- A 14 kg robotic mower is carried by this part at its tail. Lifting it must first move a magnet, which stops the blade.
- Datum: midway between two posts, on the chassis plates where the part rests; +y rear, z up.
- Posts: ⌀10, at x = ±88 mm, ending at z = 0. A 4.2 mm thread-forming screw comes up through each and stands 13.8 mm proud. They let the part rise 6 mm.
- Magnet: ⌀6 × 3 mm, at (0, −38), underside at z = 4.6. The housing lies at z = 3 below it.
- Two screw heads of the housing, ⌀8, at (±29, −8.5), reach z = 6.5. The gap between grip and housing must be covered there.
- The chassis plates leave x = ±60 free below for fingers.
- Load: 280 N upward, by one hand.
- Outdoors, sun and rain; 20,000 a year.

One hand pulls 280 N midway between posts 176 mm apart, a moment of 280 × 176 / 4 = 12.3 N m. A channel open below, about 30 mm wide and 26 mm high with 3 mm walls, sees about 13 MPa. Glass-filled PP bears that easily, and the open channel comes straight out of a two-part mould. Four cross ribs keep the grip's walls from closing under the fingers.

The grip stands higher than its two arms, which spread to the posts. Each arm has a ⌀9 boss, cored 14.2 mm deep for its screw.

A 2.2 mm apron covers the gap to the housing. Its underside steps up to z = 7, which clears the screw heads by half a millimetre. A 14 mm wide tongue runs forward from it to the magnet's pocket. The pocket's rim is formed over the magnet with heat, so that a magnet on which the blade's stop depends doesn't hang on glue.

CAD program (build123d, mm):

```python
"""Handle. In the mower's frame, where the brief's datum lies at (0, 241, 160). Lifting it takes the magnet in its tongue away from a sensor under the housing; the rim of the magnet's pocket is heat-staked over it."""

import math
from build123d import *

WALL = 3
SLOPE = math.tan(math.radians(1))  # usual draft
PILOT = 3.4
BOSS = 9
SEAM_Z = 160
HANDLE_POST = (88, 241)
APRON, APRON_WIDE, APRON_T = [(218, 163.6), (228, 167), (250, 167)], 128, 2.2  # between the grip and the housing: its underside, (y, z)
HANDLE_MAGNET, TONGUE = (0, 203, 164.6), 14  # south pole down, on the floor of a pocket in a tongue of the apron


def both(points):
    """Each point and its mirror image on the mower's right."""
    return [(side * x, *rest) for x, *rest in points for side in ((1, -1) if x else (1,))]


def around(half):
    """A closed outline from its left half."""
    return list(half) + [(-p[0], *p[1:]) for p in half[::-1] if p[0]]


def inset(points, by):
    """An anticlockwise outline moved inward."""
    moved = []
    for a, b, c in zip([points[-1], *points], points, [*points[1:], points[0]]):
        m, n = (Vector(p[1] - q[1], q[0] - p[0]).normalized() for p, q in ((a, b), (b, c)))
        step = (m + n) * (by / (1 + m.dot(n)))
        moved.append((b[0] + step.X, b[1] + step.Y))
    return moved


def ruled(*wires):
    return Solid.make_loft(wires, ruled=True)


def rounded(points, r, by, z):
    """An anticlockwise polygon with corners of radius r, moved inward, at height z."""
    corners, edges, ends = [Vector(x, y, z) for x, y in inset(points, by)], [], []
    for a, b, c in zip([corners[-1], *corners], corners, [*corners[1:], corners[0]]):
        u, v = (a - b).normalized(), (c - b).normalized()
        radius, half = max(r - by if v.cross(u).Z > 0 else r + by, 0.3), math.acos(u.dot(v)) / 2
        reach = radius / math.tan(half)
        ends.append((b + u * reach, b + (u + v).normalized() * (radius / math.sin(half) - radius), b + v * reach))
    for arc, following in zip(ends, [*ends[1:], ends[0]]):
        edges += [Edge.make_three_point_arc(*arc), Edge.make_line(arc[2], following[0])]
    return Wire(edges)


def prism(points, r, z0, z1, by=0.0, slope=SLOPE):
    """A rounded polygon, moved inward, that narrows with draft from z0 to z1."""
    return ruled(rounded(points, r, by, z0), rounded(points, r, by + slope * abs(z1 - z0), z1))


def section(profile):
    """Half a section about the z axis, from (radius, z) points."""
    return Face(Wire.make_polygon([(r, 0, z) for r, z in profile]))


def turned(profile, x=0.0, y=0.0):
    return Solid.revolve(section(profile), 360, Axis.Z).moved(Location((x, y, 0)))


def post(x, y, d, tip, root, slope=SLOPE):
    """A round boss or core pin, d across at its tip and growing with draft toward its root."""
    return turned([(0, tip), (d / 2, tip), (d / 2 + slope * abs(root - tip), root), (0, root)], x, y)


def rod(x, y, d, z0, z1):
    return post(x, y, d, z0, z1, 0)


def pilot(x, y, d, mouth, end):
    """A cored hole for a thread-forming screw, open at mouth."""
    way = math.copysign(1, end - mouth)
    taper = (abs(end - mouth) + 1) * SLOPE * 0.58
    return turned([(0, mouth - way), (d / 2, mouth - way), (d / 2 - taper, end), (0, end)], x, y)


def rib(a, b, tip, root, t=1.6, slope=SLOPE * 0.6):
    """A straight rib from a to b, t thick at its tip."""
    along = (Vector(b) - Vector(a)).normalized()
    across = Vector(-along.Y, along.X)
    sections = []
    for z, grow in ((tip, 0), (root, slope * abs(root - tip))):
        p, q, w = Vector(*a, z) - along * grow, Vector(*b, z) + along * grow, across * (t / 2 + grow)
        sections.append(Wire.make_polygon([p - w, q - w, q + w, p + w]))
    return ruled(*sections)


def across_x(profile, x0, x1):
    """A (y, z) outline drawn out along x."""
    return Solid.extrude(Face(Wire.make_polygon([(x0, y, z) for y, z in profile])), Vector(x1 - x0, 0, 0))


def across_y(profile, y0, y1):
    """An (x, z) outline drawn out along y."""
    return Solid.extrude(Face(Wire.make_polygon([(x, y0, z) for x, z in profile])), Vector(0, y1 - y0, 0))


def handle_body(wall):
    """The grip and its two arms; wall gives the hollow under them."""
    def bar(half, front, rear, bow, low, high, r):
        with BuildPart() as piece:
            for z, by in ((low - wall, wall), (high - wall, wall + 1.2)):
                with BuildSketch(Plane.XY.offset(z)) as plan:
                    with BuildLine():
                        a = ThreePointArc((by - half, front[1] + by * 1.2), (0, front[0] + by), (half - by, front[1] + by * 1.2))
                        b = ThreePointArc((half - by, rear[1] - by * bow), (0, rear[0] - by), (by - half, rear[1] - by * bow))
                        Line(a @ 1, b @ 0)
                        Line(b @ 1, a @ 0)
                    make_face()
                    fillet(plan.vertices(), r + 1.5 - by)
            loft()
            fillet(piece.edges().group_by(Axis.Z)[-1], r - wall)
        return piece.part
    return bar(124, (243, 212), (266, 241), 0.8, SEAM_Z, 177, 6).fuse(bar(74, (242, 233), (273, 263), 1, SEAM_Z, 186, 8))


def under_apron(lift=0.0):
    """All under the handle's apron."""
    (_, low), (end, high) = APRON[0], APRON[-1]
    return across_x([(150, SEAM_Z - 1), (end, SEAM_Z - 1), *[(y, z + lift) for y, z in [*APRON[::-1], (150, low)]]], -100, 100) & across_y(around([(APRON_WIDE / 2 + 3, SEAM_Z - 1), (APRON_WIDE / 2 + 1, high + 4)]), 150, end)


staked = True

(x, y, z), half, front = HANDLE_MAGNET, APRON_WIDE / 2, APRON[0][0]
with BuildPart() as handle:
    add(handle_body(0))
    add(prism(around([(TONGUE / 2, y - TONGUE / 2), (TONGUE / 2, front), (half, front), (half, APRON[-1][0] - 2)]), 4, SEAM_Z + 1, 172) & under_apron(APRON_T))
    add([handle_body(WALL), under_apron()], mode=Mode.SUBTRACT)
    rim = [(4.2, z + 3.9), (2.2, z + 3.9), (2.2, z + 3)] if staked else [(4.2, z + 4.4), (3.1, z + 4.4)]
    add(turned([(4.3, z), *rim, (3.06, z + 3), (3.06, z)], x, y))
    add(rod(x, y, 6.12, z, z + 3), mode=Mode.SUBTRACT)
    inside = handle_body(WALL / 2)
    add([rib((u, 230), (u, 280), 172, 186) & inside for u in (-45, -15, 15, 45)] + [rib((u, 220), (u, 265), SEAM_Z + 1, 177, 1.8) & inside for u, _ in both([HANDLE_POST])])
    add([post(u, v, BOSS, SEAM_Z, 174.6) for u, v in both([HANDLE_POST])])
    add([pilot(u, v, PILOT, SEAM_Z, 174.2) for u, v in both([HANDLE_POST])], mode=Mode.SUBTRACT)

result = handle.part
```
